A satellite antenna of 0.42 kg must stand clear above a robot's roof, with open sky past a receiver box 56 mm high nearby. This part joins it to a round aluminium base. The base's flat top is 15 mm above the roof and has an M10 thread 14 mm deep. The antenna has a 5/8-11 UNC socket 22 mm deep in its flat foot, and its rim is 37 mm higher. Branches may push on the rim with 50 N from any side. It lives in rain and fertiliser dust, and should need no paint.

Two different threads in line, in a wet place without paint, suggest one piece turned from stainless bar.

- **Length:** 84 mm between shoulders. The antenna's foot then stands 99 mm above the roof, 43 mm higher than the receiver box.
- **Barrel:** 18 mm in diameter, so that both ends have a shoulder to tighten against: 4 mm wide round the M10 thread, 1 mm round the UNC thread.
- **Lower end:** 13 mm long for a 14 mm hole, so the shoulder seats first. The relief beside it is 7.8 mm in diameter and is the weakest section. 50 N at 124 mm, from the rim down to the relief's lower end, gives 6.2 Nm, or 133 MPa even without help from the shoulder, below the steel's yield of about 200.
- **Upper end:** 21 mm long for a 22 mm socket.

The reliefs let both threads run out fully. The barrel has no flats, so it is tightened with a strap wrench.

The model, in FreeCAD:

```python
"""Antenna post. Z points up from its lower shoulder, which sits on the base's flat top, 15 mm above the roof."""

import FreeCAD as App
import Part
from FreeCAD import Vector

POST_D = 18
POST_H = 84
ANTENNA_THREAD = 15.875  # 5/8-11 UNC
POST_ENDS = ((10, 7.8, (-3, 0)), (ANTENNA_THREAD, 12.6, (POST_H + 4, POST_H)))  # thread, relief


def shaft(z, *lands):
    """A stepped shaft that starts at z; each land is (diameter, the z at which it ends)."""
    cylinders = []
    for d, end in lands:
        cylinders.append(Part.makeCylinder(d / 2, end - z, Vector(0, 0, z)))
        z = end
    return cylinders[0].multiFuse(cylinders[1:]).removeSplitter()


(foot, foot_relief, (z0, _)), (top, top_relief, (z1, _)) = POST_ENDS
post = shaft(z0 - 10, (foot, z0), (foot_relief, 0), (POST_D, POST_H), (top_relief, z1), (top, z1 + 17))
ends = [e for e in post.Edges if any(abs(e.CenterOfMass.z - z) < 0.01 for z in (z0 - 10, z1 + 17))]
post = post.makeChamfer(1.2, ends)

result = post
Part.show(result)
```
